We need an arm that joins a gimbal's yaw disc to its roll axis. The datum is the disc's top face on the yaw axis. The disc offers two M2 x 5 screws from below, 5.4 mm apart and 12.1 mm behind the axis, their heads sunk flush in its 2.5 mm thickness. A slot 3.6 mm wide and 0.6 mm deep joins the two holes.

At the top the arm grips a 3 mm shaft that lies fore and aft, 43.2 mm up, and ends 20.8 mm behind the yaw axis. The shaft's flat, for an M2.5 set screw, is centred 24.2 mm behind the axis and looks up. A turning frame fills the space from 26.9 mm back, and the camera's carrier sweeps to 20.3 mm. A 4.5 mm spacer on the shaft reaches forward to 26.6 mm and bears on the arm. A three-wire lead and a 2.4 mm cable run down the back to a slot in the disc, 6 mm wide and 2.8 mm fore and aft, centred 15.8 mm behind the axis. A hard landing puts 41 N from any side at shaft height, 4 mm behind the yaw axis. Quantity: 1,200 a year.

The head must fit between the turning frame and the camera's carrier. I make it 4.8 mm thick, which leaves 0.3 mm behind and 1.5 mm in front. From there the arm drops and slants at 48° to its foot.

A channel 6 mm wide and 2.8 mm deep in the back hides the leads and leaves walls of about 2 mm. A sideways landing twists this open section with about 1,300 N·mm. With a torsion constant near 40 mm⁴ that is 1,300 × 2 / 40 = 65 MPa of shear, which 7075-T6 carries easily.

I profile the arm lying on its side and cut the channel with a T-slot cutter. A tenon 3.55 mm wide under the foot sets it square, and blind M2 threads start in the tenon. The tenon is 0.5 mm high. At 0.6 mm, just as much as the slot is deep, it could touch bottom before the sole does and let the arm rock. The 0.1 mm left under it covers an error of 0.05 mm in each of the two. The head is rounded to a 5 mm radius about the shaft, with its M2.5 thread entering from above. A 4 mm wide window opens the upright.

The part in build123d (millimetres):

```python
"""Yaw arm. z = 0 is the sole of the foot, on the yaw axis."""

import math
from build123d import *

AXIS_HEIGHT = 67.5  # the shaft's axis, from the same level as DISC_TOP
ROLL_FACE = 29.2  # behind the yaw axis; ROLL_SHAFT is measured forward from here
EDGE = 0.3  # edge breaks and lead-ins
THIN_LEAD_IN = 0.2  # in thin walls
PILOT_PLAY = 0.05  # of the tenon in the disc's slot
SLIDE = 0.02  # play of the reamed bore over the shaft
PITCHES = {1.6: 0.35, 2: 0.4, 2.5: 0.45}
SMALL_SCREW = 2
SET_SCREW = 2.5
DISC_TOP = 24.3
SHAFT_D = 3
ROLL_SHAFT = dict(out=8.4, flat=5, turn=90)
ARM_W, GROOVE_W = 10, 6
YAW_ARM_REAR, YAW_ARM_FRONT, FOOT_REAR, FOOT_FRONT = -26.6, -21.8, -16, -9
ARM_SLANT, FOOT_REAR_H, FOOT_FRONT_H, YAW_ARM_BLEND = 48, 3.4, 2.7, 3.3
YAW_GROOVE_DEPTH, YAW_GROOVE_R, YAW_GROOVE_TOP, FOOT_GROOVE_Y = 2.8, 6, 30, -14.4
WINDOW_W, WINDOW_SPAN = 4, (22, 31)
FOOT_SCREW_X, FOOT_SCREW_Y, FOOT_THREAD, FOOT_DRILL = 2.7, -12.1, 3.8, 4.5
TENON_W, TENON_H = 3.6, 0.5  # under the foot and round both screws, it sets the arm square on the disc; 0.1 lower than the slot is deep, so that the sole seats first
ON_Z = (Align.CENTER, Align.CENTER, Align.MIN)
DRILL_POINT = 0.5 / math.tan(math.radians(59))  # height of a 118 degree point, in diameters


def across_y(y):
    """The plane at y on which a sketch is drawn in x and z; it looks toward -y."""
    return Plane.XZ.offset(-y)


def corners(sketch, *points):
    """The sketch's vertices that lie nearest to the given points."""
    return [min(sketch.vertices(), key=lambda v: math.dist((v.X, v.Y), p)) for p in points]


def blind_thread(d, thread, drill):
    """The room of a blind tapped hole, from z = 0 upward."""
    core = d - PITCHES[d]
    with BuildPart(mode=Mode.PRIVATE) as hole:
        with BuildSketch(Plane.XZ):
            Polygon((0, 0), (d / 2, 0), (d / 2, thread), (core / 2, thread), (core / 2, drill), (0, drill + core * DRILL_POINT), align=None)
        revolve(axis=Axis.Z)
    return hole.part


FOOT_SCREWS = [(-FOOT_SCREW_X, FOOT_SCREW_Y), (FOOT_SCREW_X, FOOT_SCREW_Y)]


def foot_tenon(play=0):
    with BuildSketch(mode=Mode.PRIVATE) as tenon:
        SlotCenterPoint((0, FOOT_SCREW_Y), FOOT_SCREWS[1], TENON_W - play)
    return tenon.sketch


HEAD_Z = AXIS_HEIGHT - DISC_TOP
HEAD_SCREW_Y = ROLL_SHAFT["flat"] - ROLL_FACE
RISE = math.tan(math.radians(ARM_SLANT))


def yaw_arm_profile():
    """Seen from the side, in y and z."""
    knees = [(FOOT_FRONT, FOOT_FRONT_H), (YAW_ARM_FRONT, FOOT_FRONT_H + (FOOT_FRONT - YAW_ARM_FRONT) * RISE),
             (YAW_ARM_REAR, FOOT_REAR_H + (FOOT_REAR - YAW_ARM_REAR) * RISE), (FOOT_REAR, FOOT_REAR_H)]
    top = HEAD_Z + ARM_W / 2
    with BuildSketch(mode=Mode.PRIVATE) as profile:
        Polygon((FOOT_FRONT, 0), *knees[:2], (YAW_ARM_FRONT, top), (YAW_ARM_REAR, top), *knees[2:], (FOOT_REAR, 0), align=None)
        fillet(corners(profile, *knees), YAW_ARM_BLEND)
    return profile.sketch


def yaw_groove_line():
    """The wire channel is all that lies within YAW_GROOVE_R of this line, in y and z."""
    off = YAW_GROOVE_R - YAW_GROOVE_DEPTH
    height = lambda y: FOOT_REAR_H + (FOOT_REAR - y) * RISE - off / math.cos(math.radians(ARM_SLANT))
    low, high = FOOT_GROOVE_Y - YAW_GROOVE_R, YAW_ARM_REAR - off
    return [(low, -YAW_GROOVE_R), (low, height(low)), (high, height(high)), (high, YAW_GROOVE_TOP)]


def upright_slot(span, width):
    with BuildSketch(mode=Mode.PRIVATE) as slot:
        with Locations((0, sum(span) / 2)):
            SlotOverall(span[1] - span[0], width, rotation=90)
    return slot.sketch


def yaw_arm_window():
    return upright_slot(WINDOW_SPAN, WINDOW_W)


line = yaw_groove_line()
with BuildPart() as arm:
    extrude(Plane.YZ * yaw_arm_profile(), amount=ARM_W / 2, both=True)
    with BuildSketch(across_y(0)):  # round head
        with Locations((0, HEAD_Z)):
            Rectangle(2 * ARM_W, ARM_W, align=(Align.CENTER, Align.MIN))
            Circle(ARM_W / 2, mode=Mode.SUBTRACT)
        add(yaw_arm_window())
    extrude(amount=ROLL_FACE, mode=Mode.SUBTRACT)
    with BuildSketch(Plane.YZ):
        for a, b in zip(line, line[1:]):
            SlotCenterPoint((Vector(a) + Vector(b)) / 2, b, 2 * YAW_GROOVE_R)
    extrude(amount=GROOVE_W / 2, both=True, mode=Mode.SUBTRACT)
    with Locations(Plane((0, YAW_ARM_REAR, HEAD_Z), z_dir=(0, -1, 0))):
        CounterSinkHole((SHAFT_D + SLIDE) / 2, SHAFT_D / 2 + EDGE, YAW_ARM_FRONT - YAW_ARM_REAR, 90)
    with Locations((0, HEAD_SCREW_Y, HEAD_Z)):
        Cylinder(SET_SCREW / 2, ARM_W, align=ON_Z, mode=Mode.SUBTRACT)
    extrude(foot_tenon(PILOT_PLAY), amount=TENON_H, dir=(0, 0, -1))
    chamfer(arm.edges().group_by(Axis.Z)[0], THIN_LEAD_IN)
    with Locations(*[(x, y, -TENON_H) for x, y in FOOT_SCREWS]):
        add(blind_thread(SMALL_SCREW, FOOT_THREAD, FOOT_DRILL), mode=Mode.SUBTRACT)

result = arm.part
```
